An operator's console stands above a machine's deck on a single upright, which is the part wanted here.

- Lower end: welded to a steel foot with a 50 mm hole in its middle.
- Upper end: enters a collar bored 70.5 mm, 82 mm deep, and stops against the collar's roof, 361 mm above the foot. Two M8 set screws in the collar press on its side, so the console can be turned before they are tightened.
- Ten leads run down inside, through the foot's 50 mm hole.
- Loads: the console weighs about 20 kg, centred up to 80 mm off the axis. Someone may also lean on its corner with 300 N, 349 mm off the axis.
- The console must not sway visibly.
- Annual need: 60.

Leads inside and a round collar outside point to plain tube. S235 tube, 70 mm outside with a 3 mm wall, slides into the 70.5 mm bore and turns there until the set screws grip. It has to be precision tube, at most 70.3 mm outside: ordinary structural tube may measure 70.7 mm and would not enter. Its 64 mm bore is wider than the foot's 50 mm hole, so the tube does not narrow the leads' way.

The worst moment is 300 × 0.349 + 200 × 0.08 = 121 N m. The tube's section modulus is 10,100 mm³, which gives 12 N/mm². Strength is no issue; the wall is there for stiffness, for the weld and for the set screws' points. Over 361 mm the tube bends by 0.0006 rad, or 0.2 mm at the corner where the person leans.

The only work is a square saw cut at each end, to 361 mm, with the burrs taken off. It is powder coated with its foot welded on, but with the upper 82 mm masked: a coat of 0.1 mm all round would bring a 70.3 mm tube to 70.5 mm, and it would jam in the collar.

CAD program (OpenSCAD, mm):

```openscad
// Console post.

$fn = 96;

DECK_TOP = 793;
CONSOLE_Z0 = 1182;
POST_D = 70;
POST_WALL = 3;
POST_FOOT_T = 10;
COLLAR_ROOF = 18;

POST_Z0 = DECK_TOP + POST_FOOT_T;
POST_Z1 = CONSOLE_Z0 - COLLAR_ROOF;
bore = POST_D - 2 * POST_WALL;
outside = POST_D;
length = POST_Z1 - POST_Z0;
eps = 0.01;

difference() {
    cylinder(d = outside, h = length);
    translate([0, 0, -eps])
        cylinder(d = bore, h = length + 2 * eps);
}
```
